Design the coupling face and locking nose of a 20 kg robot tool changer. The tool plate will follow its shape. Sizes in mm, depths back from the coupling face, places radius/angle.

- Tool: face Ø64; Ø4 pin at 25/225°; four Ø8.2 air seals, seated 2.8 deep, at 22/120°, 150°, 300°, 330°.
- Four Ø8 balls, 6 ahead, every 90° from 45°, radius 12.2 to 15.
- Piston: Ø23 cam, back to 6.5; Ø15 stem, its seal sliding from 9.2 to 15.7; head stops at 17.
- Core: face at 9, air behind each seal, Ø31 cylinder to close; Ø4 dowel at 20/45°.
- Sunk screws: M6 at 20, every 90° from 0°; M4 at 22.5/62.5° and 242.5°.
- Acetal housing, bore Ø56.25, turns against the rear face.

One ball pulls forward with 2,100 N; torsion puts 1,670 N on each. Air 10 bar; dust; 10–50 °C; 400 a year.

The weakest place is the 1.95 mm bridge ahead of each ball window. I estimate 740 MPa there, still to be tested, so the plate is 420 stainless, hardened to about 50 HRC. Face and nose are one piece, turned and milled from bar, then ground.

The nose tapers 5 degrees to centre the tool. Its radius at the balls is 16.5 mm, so they stand up to 2.5 mm proud when locked and sink below the surface when open. The window mouths narrow from 8.1 mm to just under 8 mm and keep the 8 mm balls in.

The 23 mm bore ends 0.5 mm behind the cam's rearmost position. A 20 mm boss carries the stem's bore back to 17 mm, so the stem seal never leaves it, and its end stops the piston's head. A spigot with an O-ring groove closes the cylinder.

A 0.3 mm recess holds every screw, pocket and pin hole. The tool therefore bears on an unbroken rim, 3.25 mm wide.

CAD program (CadQuery, mm):

```python
"""Front plate."""

from math import cos, radians, sin, tan
import cadquery as cq

BOLT_R, BOLTS, BOLT_HOLE = 20, (0, 90, 180, 270), 6.6
TIE_R, TIES, TIE_HOLE = 22.5, (62.5, 242.5), 4.5
AIR_R, AIRS = 22, (120, 150, 300, 330)  # channels 1 to 4
DOWEL_AT = 45
FRONT_DOWEL = 4
SLIP = 0.03
EDGE = 0.3  # broken edges
LEAD, LEAD_L = 0.4, 1  # lead-in for seals
GLAND_W, GLAND_DEPTH = 2, 1.3  # grooves for O-rings of 1.5 cord
PLATE_D, PLATE_T, RECESS_D, RECESS = 64, 9, 57.5, 0.3
NOSE_D, NOSE_L, NOSE_TAPER, NOSE_TIP_D, NOSE_CHAMFER, NOSE_FILLET = 34, 12, 5, 30, 1.2, 1
NOSE_BORE = 23
BOLT_SINK, BOLT_SEAT, TIE_SINK, TIE_SEAT = 10.6, 6.4, 7.6, 4.4
SEAT_FILLET = 0.3  # leaves the screw heads their whole seat
SEAL_D = 8.2
SEAL_SEAT = 2.8
SEAL_BORE = 4
PIN_R, PIN_AT, PIN_HOLE, PIN_DEPTH = 25, 225, 4.02, 7  # ground 4 F7 for the tool plate's diamond pin
SPOT_AT, SPOT_D, SPOT_DEPTH = 22, 5.5, 1
MARK_W, MARK_DEPTH, MARK_FROM, MARK_TO = 1, 0.45, 1.2, 4.2
BALL_D = 8
BALL_Z = 6
BALLS = (45, 135, 225, 315)
WINDOW_D, LIP_R, LIP_ANGLE = 8.1, 15.7, 14  # the mouth narrows and keeps the ball in
SPIGOT_L, SPIGOT_SEAL, SPIGOT_PLAY = 4.5, 2.2, 0.06
NOSE_FLOOR, BOSS_D, BOSS_L = 7, 20, 8  # a wall behind the cam closes the cylinder round the piston's stem
STEM_D = 15
ROOT_FILLET = 0.5
CYLINDER_D = 31


def polar(r, angle):
    return r * cos(radians(angle)), r * sin(radians(angle))


def around(r, angles):
    return [polar(r, a) for a in angles]


def drill(d, depth):
    """A blind hole of full diameter to depth, with the drill's point."""
    return (
        cq.Workplane("XZ")
        .polyline([(0, 0), (0, -depth - d / 2 / tan(radians(59))), (d / 2, -depth), (d / 2, 0)])
        .close()
        .revolve(360, (0, 0, 0), (0, 1, 0))
    )


def gland(d, z):
    """The O-ring groove for a piston that runs in a bore of d."""
    return (
        cq.Workplane("XY", origin=(0, 0, z))
        .circle((d + 1) / 2)
        .circle(d / 2 - GLAND_DEPTH)
        .extrude(GLAND_W / 2, both=True)
    )


def nose_r(z):
    return NOSE_D / 2 - z * tan(radians(NOSE_TAPER))


def sunk(*diameters):
    """Picks the circles of these diameters at the depth of the seats."""
    return lambda e: (
        e.geomType() == "CIRCLE"
        and -BOLT_SEAT - EDGE < e.Center().z < EDGE - SEAL_SEAT
        and round(2 * e.radius(), 1) in diameters
    )


bore, stem, boss, spigot = NOSE_BORE / 2, STEM_D / 2, BOSS_D / 2, (CYLINDER_D - SPIGOT_PLAY) / 2
step, end = -PLATE_T - SPIGOT_L, -PLATE_T - BOSS_L
profile = [
    (bore, NOSE_L - EDGE), (bore, -NOSE_FLOOR), (stem + LEAD, -NOSE_FLOOR), (stem, -NOSE_FLOOR - LEAD_L), (stem, end),
    (boss, end), (boss, step), (spigot - EDGE, step), (spigot, step + EDGE),
    (spigot, -PLATE_T), (PLATE_D / 2 - EDGE, -PLATE_T), (PLATE_D / 2, EDGE - PLATE_T), (PLATE_D / 2, 0),
    (RECESS_D / 2, 0), (RECESS_D / 2, -RECESS), (nose_r(-RECESS), -RECESS),
    (nose_r(NOSE_L - NOSE_CHAMFER), NOSE_L - NOSE_CHAMFER), (NOSE_TIP_D / 2, NOSE_L), (bore + EDGE, NOSE_L),
]
section = (
    cq.Sketch()
    .polygon([*profile, profile[0]])
    .vertices(cq.selectors.NearestToPointSelector((nose_r(-RECESS), -RECESS, 0)))
    .fillet(NOSE_FILLET)
    .reset()
    .vertices(cq.selectors.NearestToPointSelector((bore, -NOSE_FLOOR, 0)))
    .fillet(ROOT_FILLET)
    .reset()
    .vertices(cq.selectors.NearestToPointSelector((boss, step, 0)))
    .fillet(ROOT_FILLET)
    .reset()
)
plate = (
    cq.Workplane("XZ")
    .placeSketch(section)
    .revolve(360, (0, 0, 0), (0, 1, 0))
    .cut(gland(CYLINDER_D, -PLATE_T - SPIGOT_SEAL))
)

plate = (
    plate.copyWorkplane(cq.Workplane("XY", origin=(0, 0, NOSE_L)))
    .pushPoints(around(BOLT_R, BOLTS))
    .cboreHole(BOLT_HOLE, BOLT_SINK, NOSE_L + BOLT_SEAT)
    .copyWorkplane(cq.Workplane("XY"))
    .pushPoints(around(TIE_R, TIES))
    .cboreHole(TIE_HOLE, TIE_SINK, TIE_SEAT)
    .pushPoints(around(AIR_R, AIRS))
    .cboreHole(SEAL_BORE, SEAL_D, SEAL_SEAT)
)
plate = plate.edges().filter(sunk(BOLT_SINK, TIE_SINK, SEAL_D)).fillet(SEAT_FILLET)
plate = plate.edges().filter(sunk(BOLT_HOLE, TIE_HOLE)).chamfer(EDGE)  # clears the radius under each head

plate = (
    plate.copyWorkplane(cq.Workplane("XY"))
    .pushPoints(around(BOLT_R, [DOWEL_AT]))
    .hole(FRONT_DOWEL + SLIP)
    .cut(drill(PIN_HOLE, PIN_DEPTH).translate((*polar(PIN_R, PIN_AT), 0)))
    .cut(drill(SPOT_D, SPOT_DEPTH).translate((*polar(PIN_R, SPOT_AT), 0)))
)

# ball windows
window = (
    cq.Workplane("XY", origin=(0, 0, BALL_Z))
    .polyline([
        (LIP_R - BALL_D, 0),
        (LIP_R - BALL_D, WINDOW_D / 2),
        (LIP_R, WINDOW_D / 2),
        (LIP_R + 2, WINDOW_D / 2 - 2 * tan(radians(LIP_ANGLE))),
        (LIP_R + 2, 0),
    ])
    .close()
    .revolve(360, (0, 0, 0), (1, 0, 0))
)
for a in BALLS:
    plate = plate.cut(window.rotate((0, 0, 0), (0, 0, 1), a))

# index mark
mark = (
    cq.Workplane("ZY", origin=(PLATE_D / 2, 0, -(MARK_FROM + MARK_TO) / 2))
    .slot2D(MARK_TO - MARK_FROM + MARK_W, MARK_W)
    .extrude(MARK_DEPTH, taper=45)
    .rotate((0, 0, 0), (0, 0, 1), DOWEL_AT)
)
plate = plate.cut(mark)

result = plate
```
